Under the main board of a 249 g drone, a video processor gives off 1.2 W that must be spread and shed to the air in the belly, at up to 40 °C outside. With the board's underside as z 0, the processor is 11 mm square at (3, 22) and its thermal pad ends at z −1.6; 1.4 mm screws pass up into the frame at (±13, −5) and (±13, 47); a 5 mm lens at (0, 0) and a 10 mm sounder at (0, 43) look down past the part. It has room within x ±19 (below z −2.2 a chamfer narrows this to ±17.7 at the floor), y −12 to 53 and down to z −3.4, every gram counts, and 60,000 are needed a year.

Spreading 1.2 W calls for area rather than thickness. A 0.6 mm aluminium sheet of 35.6 × 62.2 mm offers about 41 cm² on its two faces. At 10 W/m²K that is a rise of 29 K, for 3.4 g; the thin air gaps above and below the plate may make it more.

At this volume a progressive die makes it in one pass, so every feature is pressed from the sheet. Four dimples, 1.6 mm high, stand on the board and set the plate at the pad's height without separate spacers. The screws pass through them, and their heads stay inside the dimples.

Four ribs, 34 mm long and 0.8 mm deep, stiffen the thin plate and add a little surface. They point down and stop 0.4 mm above the floor.

Holes of 7 and 12 mm leave 1 mm round the two sensors.

The model, in build123d:

```python
"""Heat sink. Its four dimples stand on the main board; ribs stiffen it and add surface.
Here z 0 is the plate's lower face, and the board's underside lies at z 2.2."""

import math
from build123d import *

CLEAR = 1.6
MAIN_SCREWS = [(13, -5), (13, 47)]
FLOW_EYE = (0, 0, 5.0)
SONAR = (0, 43, 10.0)
SINK_T, SINK_RISE, SINK_PLAN, SINK_CORNER, SINK_DIMPLE = 0.6, 1.6, (-17.8, 17.8, -10, 52.2), 2.0, 4.2
SINK_RIBS, SINK_RIB = [(9.6, 21), (14.6, 21)], (34, 1.4, 0.8)  # places; length, width and depth


def slope(degrees):
    return math.tan(math.radians(degrees))


def pairs(places):
    """Each place on the left and on the right."""
    return [(side * p[0], *p[1:]) for p in places for side in (1, -1)]


def rectangle(x0, x1, y0, y1, r=0):
    return [(x0, y0, r), (x1, y0, r), (x1, y1, r), (x0, y1, r)]


def moved_in(corners, inset):
    """The corners of an outline that lies further in, each with +1 if it is an outside corner."""
    points = [Vector(c[0], c[1]) for c in corners]
    hand = math.copysign(1, sum(a.cross(b).Z for a, b in zip(points, points[1:] + points[:1])))
    out = []
    for a, b, c in zip(points[-1:] + points[:-1], points, points[1:] + points[:1]):
        u, v = (Vector(0, 0, hand).cross(w.normalized()) for w in (b - a, c - b))
        out.append((b + (u + v) * (inset / (1 + u.dot(v))), math.copysign(1, u.cross(v).Z * hand)))
    return out


def outline(corners, z=0.0, inset=0.0):
    """A closed wire through corners (x, y) or (x, y, radius)."""
    moved = moved_in(corners, inset)
    points, ends = [p + Vector(0, 0, z) for p, _ in moved], []
    for k, (b, corner) in enumerate(zip(points, corners)):
        u, v = (b - points[k - 1]).normalized(), (points[(k + 1) % len(points)] - b).normalized()
        run = max(corner[2] - inset * moved[k][1], 0.1) * slope(u.get_angle(v) / 2) if corner[2:] and corner[2] else 0
        ends.append((b - u * run, b + v * run, u, run))
    edges = []
    for (start, end, way, run), after in zip(ends, ends[1:] + ends[:1]):
        edges += ([Edge.make_tangent_arc(start, way, end)] if run else []) + [Edge.make_line(end, after[0])]
    return Wire(edges)


def stack(corners, *levels):
    """A solid of one outline through levels (z, inset)."""
    return Solid.make_loft([outline(corners, z, inset) for z, inset in levels], ruled=True)


def turned(profile, x=0.0, y=0.0):
    """A solid of revolution about an upright axis, from a closed profile of (radius, z)."""
    return Pos(x, y) * Solid.revolve(Plane.XZ * Face(outline(profile)), 360, Axis.Z)


def rod(x, y, *levels):
    """A round solid through levels (z, diameter)."""
    return turned([(0, levels[0][0]), *((d / 2, z) for z, d in levels), (0, levels[-1][0])], x, y)


def cut(*solids):
    add(list(solids), mode=Mode.SUBTRACT)


t, rise = SINK_T, SINK_RISE
with BuildPart() as sink:
    with BuildSketch():
        add(Face(outline(rectangle(*SINK_PLAN, SINK_CORNER))))
        for x, y, d in (FLOW_EYE, SONAR):
            with Locations((x, y)):
                Circle(d / 2 + 1, mode=Mode.SUBTRACT)
    extrude(amount=t)
    for x, y in pairs(MAIN_SCREWS):
        add(rod(x, y, (t, SINK_DIMPLE + 2 * rise), (t + rise, SINK_DIMPLE)))
        cut(rod(x, y, (0, SINK_DIMPLE + 2 * rise), (rise, SINK_DIMPLE), (rise, CLEAR), (5, CLEAR)))
    long, wide, deep = SINK_RIB
    for x, y in pairs(SINK_RIBS):
        rib = rectangle(x - wide / 2, x + wide / 2, y - long / 2, y + long / 2, t)
        add(stack(rib, (0, -deep), (-deep, 0)))
        cut(stack(rib, (t, -deep), (t - deep, 0)))

result = sink.part
```
